- Covers a school robot's circuit board. Pupils should see the board, and an infrared handset must reach the receiver on it.
- Datum: the base's rim, 96 x 68 mm, 4 mm corners; x along it, y back.
- Board top at z = 0.6. Four hexagonal M3 standoffs, 5.5 across flats, at (±20, ±12), end at z = 25.6.
- Connectors, width x height, mouths 1.5 mm inside the rim. Front: RJ11 12.4 x 12 at x -17; motor 13.9 x 4.8 at -33 and 15; lift 5.9 x 4.8 at 36; supply 9 x 11 at -1. Rear: RJ11 at -16, 0, 16; USB 12 x 11 at -33.
- Left end: switch 12.7 x 6.6 at y -6.
- A buzzer sits behind the rear wall at x 33.
- It gets knocked, and comes off for repairs.
- 2,000 a year.

Clear, and tough enough for knocks: that is polycarbonate, moulded. It also lets the handset's infrared through.

Nine connectors and a switch look out through three sides. Closed holes would need slides in the mould. I open every notch down to the rim instead, so the two mould halves shut on each other there and the cover lifts straight off over the plugs. Those shut-off faces would scrape on steep walls, so the walls lean by 3 degrees. Each notch has 0.5 mm of play a side at the rim and 0.5 mm above its connector. Three slots, 2.5 x 8 mm, let the buzzer out at the rear, and they too start at the rim.

The cover is 27.6 mm high with 2 mm walls, so its roof rests on the standoffs at 25.6 mm. Four shallow cups, 2 mm deep, narrow from 7 to 6.6 mm and find the standoffs' 6.35 mm corners, so no lip is needed on the rim. A 3.2 mm hole in each takes the screw. The top edges at the left and right ends are rounded at 20 mm.

The part in CadQuery (millimetres):

```python
"""Controller cover."""

import cadquery as cq

GRID = 8
M3_HOLE = 3.2
DRAFT = 1
SHUT_OFF_DRAFT = 3  # of a wall with notches, in which the mould's halves shut on each other
WALL = 2
PCB_T = 1.6
CASE_W, CASE_L, CASE_R, BASE_H, COVER_ARCH = 96, 68, 4, 8, 20
BOARD_W = 90
BOARD_L = 62
BOARD_Z = 7
POSTS = [(x, y) for x in (-20, 20) for y in (-12, 12)]
POST_L = 25
COVER_H = BOARD_Z + PCB_T + POST_L + WALL - BASE_H
MOUTH_X, MOUTH_Y = BOARD_W / 2 + 1.5, BOARD_L / 2 + 1.5
RJ11 = (12.4, 13.4, 12, [(-1.53, -8.5, 0.9), (-0.51, -11.04, 0.9), (0.51, -8.5, 0.9), (1.53, -11.04, 0.9), (-6, -6.2, 2.3), (6, -6.2, 2.3)])  # 6P4C modular jack
USB_B = (12, 16.5, 11, [(-1.25, -15, 0.92), (1.25, -15, 0.92), (1.25, -13, 0.92), (-1.25, -13, 0.92), (-6.02, -10.29, 2.33), (6.02, -10.29, 2.33)])  # USB type B
DC_JACK = (9, 14.4, 11, [(0, -13.7, 1.6), (0, -7.7, 1.6), (-4.7, -10.7, 1.6)])  # barrel 5.5 x 2.1
PH6 = (13.9, 7.6, 4.8, [(5 - 2 * k, -6.25, 0.75) for k in range(6)])  # JST PH, 2 mm
PH2 = (5.9, 7.6, 4.8, [(1 - 2 * k, -6.25, 0.75) for k in range(2)])
POWER_SWITCH = (12.7, 6.9, 6.6, [(4.7 * k, -5.4, 1.5) for k in (-1, 0, 1)])
SENSOR_PORTS = [(-17, -MOUTH_Y, 180), (-16, MOUTH_Y, 0), (0, MOUTH_Y, 0), (16, MOUTH_Y, 0)]
DRIVE_PORTS = [(15, -MOUTH_Y, 180), (-33, -MOUTH_Y, 180)]
LIFT_PORT, SUPPLY_PORT = (36, -MOUTH_Y, 180), (-1, -MOUTH_Y, 180)
USB_PORT, SWITCH_PLACE = (-33, MOUTH_Y, 0), (-MOUTH_X, -6, 90)
BUZZER_AT, SOUND_SLOTS, SOUND_SLOT_W, SOUND_SLOT_H, SOUND_SLOT_PITCH = (33, 21), 3, 2.5, 8, 5  # the slots lie behind it, in the cover's rear wall


def columns(count, pitch=2 * GRID):
    return [(k - (count - 1) / 2) * pitch for k in range(count)]


def cover_form(inset=0):
    return (
        cq.Workplane("XY")
        .rect(CASE_W - 2 * inset, CASE_L - 2 * inset)
        .extrude(COVER_H - inset, taper=SHUT_OFF_DRAFT)
        .edges("|Y and >Z")
        .fillet(COVER_ARCH - inset)
        .faces("<Y or >Y")
        .edges("not <Z")
        .fillet(CASE_R - inset)
    )


outer, room, board_top = cover_form(), cover_form(WALL), BOARD_Z + PCB_T - BASE_H
ports = [(RJ11, p) for p in SENSOR_PORTS] + [(PH6, p) for p in DRIVE_PORTS] + [(PH2, LIFT_PORT), (DC_JACK, SUPPLY_PORT), (USB_B, USB_PORT), (POWER_SWITCH, SWITCH_PLACE)]
notches = [(wide + 1, board_top + high + 0.5, place) for (wide, _, high, _), place in ports]
notches += [(SOUND_SLOT_W, SOUND_SLOT_H, (BUZZER_AT[0] + x, MOUTH_Y, 0)) for x in columns(SOUND_SLOTS, SOUND_SLOT_PITCH)]

cover = outer.cut(room)
for wide, high, (x, y, turn) in notches:
    profile = cq.Sketch().trapezoid(wide, high, 90 - DRAFT).vertices(">Y").fillet(0.5).reset()
    notch = (
        cq.Workplane("XZ", origin=(0, 2 * WALL, high / 2))
        .placeSketch(profile)
        .extrude(4 * WALL)
        .rotate((0, 0, 0), (0, 0, 1), turn)
        .translate((x, y, 0))
    )
    cover = cover.cut(notch)

# cups that find the standoffs
cup = (
    cq.Workplane("XZ")
    .polyline([(3.5, -2), (4.6, -2), (4.7, 0), (3.3, 0)])
    .close()
    .revolve(360, (0, 0, 0), (0, 1, 0))
)
for x, y in POSTS:
    cover = cover.union(cup.translate((x, y, COVER_H - WALL)))
screw_holes = (
    cq.Workplane("XY", origin=(0, 0, COVER_H - WALL))
    .pushPoints(POSTS)
    .circle(M3_HOLE / 2)
    .extrude(WALL)
)
cover = cover.cut(screw_holes)

result = cover
```
